Please design the iron core that carries the winding of a six-pole, three-phase induction motor, with 400 V across each phase at 50 Hz. It is 130 mm long, like the rotor inside it, which is 119.4 mm across and needs a gap of 0.3 mm all round.

Outside, the core sits in the 175 mm bore of an aluminium frame with a 5.5 mm wall, one end against a ledge that reaches in to a radius of 86 mm. The frame runs at 85 °C and can stand 180 °C briefly during assembly. The core must pass a peak torque of 64 N m to it, hot or cold.

Each phase has 408 turns of 0.9 mm enamelled wire in a single layer. Copper may take up to half of a slot, and the wires must go in through its mouth. We make 20,000 motors a year.

An alternating field calls for thin sheet, and 20,000 a year pays for a die, so the core is a stack of stamped 0.5 mm electrical steel, ground outside.

Six poles, three phases and two slots for each give 36 slots. Each holds 408 × 2 × 3 / 36 = 68 wires: 43 mm² of copper in about 104 mm² of slot. The slots widen outward, so the teeth stay 5.1 mm wide and no spot saturates first. A 3 mm mouth lets the wires in.

Behind the slots 10.6 mm of iron is left. The flux of a pole is 400 / (4.44 × 50 × 408 × 0.966) = 4.6 mWb; half of it through 10.6 × 130 mm is about 1.7 T, which this steel carries.

The bore is 120 mm. The outside is 175.25 mm, for a shrink fit. At 180 °C the frame's bore grows about 0.6 mm, so the core drops in freely, and about half the interference is left at 85 °C.

The model, in CadQuery:

```python
"""Stator core."""

from math import cos, pi, sin, tan
import cadquery as cq

BORE_D = 175
SHRINK_FIT = 0.25  # half of it is left with the frame at 85 C
CORE_L = 130
STATOR_D = BORE_D + SHRINK_FIT
STATOR_BORE = 120
SLOTS, SLOT_MOUTH, SLOT_TOP, SLOT_CENTRE, SLOT_R = 36, 3, 61, 73.2, 3.85


def slot(top):
    """A stator slot on the x axis from the radius top outward, between parallel teeth."""
    lean = pi / SLOTS
    x, y = SLOT_CENTRE - SLOT_R * sin(lean), SLOT_R * cos(lean)
    half = y - (x - top) * tan(lean)
    return (
        cq.Workplane("XY")
        .moveTo(x, y)
        .lineTo(top, half)
        .lineTo(top, -half)
        .lineTo(x, -y)
        .threePointArc((SLOT_CENTRE + SLOT_R, 0), (x, y))
        .close()
    )


stock = 0

mouth = (
    cq.Workplane("XY")
    .center(SLOT_TOP, 0)
    .rect(4, SLOT_MOUTH)
    .extrude(CORE_L / 2, both=True)
)
cutter = slot(SLOT_TOP).extrude(CORE_L / 2, both=True).union(mouth).val()
slots = (
    cq.Workplane("XY")
    .polarArray(0, 0, 360, SLOTS)
    .eachpoint(lambda loc: cutter.moved(loc))
)

core = (
    cq.Workplane("XY")
    .circle(STATOR_D / 2 + stock)
    .circle(STATOR_BORE / 2)
    .extrude(CORE_L / 2, both=True)
    .cut(slots)
)

result = core
```
